Between a 600 V winding and the 120 V winding over it we need the main insulation, tested at 3 kV, in a coil that reaches 120 °C.

Heights are from the lower flange. The coil former's tube is 59.9 x 34.35 mm and the space between its flanges 44.8 mm high. The inner winding fills it from 6.5 to 38.3 mm and measures 78.4 x 48.9 mm outside, with 10.4 mm corners. The outer winding needs an even bed over the full height and starts 2.5 mm from each flange; the surface path between the windings must be 8.9 mm or more. Side room is scarce: 0.5 mm at most over the inner winding. Two leads in 2 mm sleeves rise through the upper margin at one end and must be gripped, so that a tug cannot reach their splices. Make 20,000 a year.

Polyester film gives the electric strength, and aramid paper bears the heat and soaks up varnish. Both are wound on as tape, which follows any shape the winding takes.

Tape first fills the two 6.5 mm margins, level with the winding. It then covers everything with 0.3 mm, making an even bed of 79.0 x 49.5 mm from flange to flange. The surface path is 6.5 + 0.3 + 2.5 = 9.3 mm. A thicker cover would add little to that and would take side room from the copper.

The tape is wound tight round both leads, leaving beds exactly as wide as the 2 mm sleeves. The margin thus grips each lead above its splice. The inner edges are rounded 0.5 mm, to lie in the rounded corners of the former.

The model, in OpenSCAD:

```openscad
// Barrier.

$fn = 96;
eps = 0.01;

CORNER_R = 0.5;
CORNER_STEPS = 12;
UNIT = 25.4 * 5 / 8;
STACK = 57;
BOBBIN_H = 47.2;
BOBBIN_WALL = 1.1;
CHEEK_T = 1.2;
STACK_PLAY = 0.7;
TONGUE_PLAY = 0.4;
LEAD_Y = 17;
LEAD_SLOT = 3.4;
CORE_LAND = 3;
PRIMARY_OD = 0.44;
PRIMARY_LAYERS = 16;
FILM_T = 0.025;
TAPE_T = 0.3;
// polyester film covers each pack of layers, in which they bed in each other's grooves
PACK = 4;
NEST = 0.9;
PRIMARY_MARGIN = 6.5;
BOW = 1.1;
LEAD_BULGE = 2;
PACK_WIRES = 1 + (PACK - 1) * NEST;
PRIMARY_SIDE = BOW * PRIMARY_LAYERS / PACK * (PACK_WIRES * PRIMARY_OD + FILM_T);

// An outline is [length, width, corner radius]
function grown(outline, end, side) =
    [outline[0] + 2 * end, outline[1] + 2 * side, outline[2] + end];

BORE = [STACK + STACK_PLAY, 2 * UNIT + TONGUE_PLAY];
TUBE = grown([BORE[0], BORE[1], 0], BOBBIN_WALL, BOBBIN_WALL);
PRIMARY = grown(TUBE, PRIMARY_SIDE + LEAD_BULGE, PRIMARY_SIDE);
BARRIER = grown(PRIMARY, TAPE_T, TAPE_T);
WINDING_H = BOBBIN_H - 2 * CHEEK_T;
LEAD_L = 50;
SLEEVE_D = LEAD_BULGE;
ANCHOR_DOWN = 1.5;
// [x, y, free length]
PRIMARY_LEADS = [
    [-STACK / 2 - CORE_LAND - LEAD_SLOT / 2, LEAD_Y, 35],  // start, on a pad over the first pack, clear of the core
    [LEAD_BULGE - PRIMARY[0] / 2, -LEAD_Y, 31]             // finish, under the barrier
];

module at_corners(outline) {
    for (x = [-1, 1], y = [-1, 1])
        translate([x * (outline[0] / 2 - outline[2]), y * (outline[1] / 2 - outline[2]), 0])
            children();
}

module coil(outline, margin = 0) {
    translate([0, 0, margin])
        linear_extrude(WINDING_H - 2 * margin)
            hull()
                at_corners(outline) circle(outline[2]);
}

// Flare that rounds the edge of an opening in the face at z = 0
module rounded_mouth(outline, r) {
    function depth(i) = r * (1 - cos(90 * i / CORNER_STEPS));
    function radius(i) = outline[2] + r * (1 - sin(90 * i / CORNER_STEPS));

    for (i = [0 : CORNER_STEPS - 1])
        hull()
            at_corners(outline) {
                translate([0, 0, -eps])
                    cylinder(h = depth(i) + eps, r = radius(i));
                translate([0, 0, depth(i)])
                    cylinder(h = depth(i + 1) - depth(i), r1 = radius(i), r2 = radius(i + 1));
            }
}

// The room that the sleeved leads take from their splices up to the flange; turns and tape are wound tight over them.
module lead_beds(leads, top = WINDING_H) {
    for (lead = leads) {
        bed = LEAD_L + ANCHOR_DOWN - lead[2];
        translate([lead[0], lead[1], top - bed])
            cylinder(h = bed + eps, d = SLEEVE_D);
    }
}

// Tape fills the margins beside the primary, then covers it
difference() {
    coil(BARRIER);
    coil(TUBE, -eps);
    rounded_mouth(TUBE, CORNER_R);
    translate([0, 0, WINDING_H])
        mirror([0, 0, 1])
            rounded_mouth(TUBE, CORNER_R);
    coil(PRIMARY, PRIMARY_MARGIN);
    lead_beds(PRIMARY_LEADS);
}
```
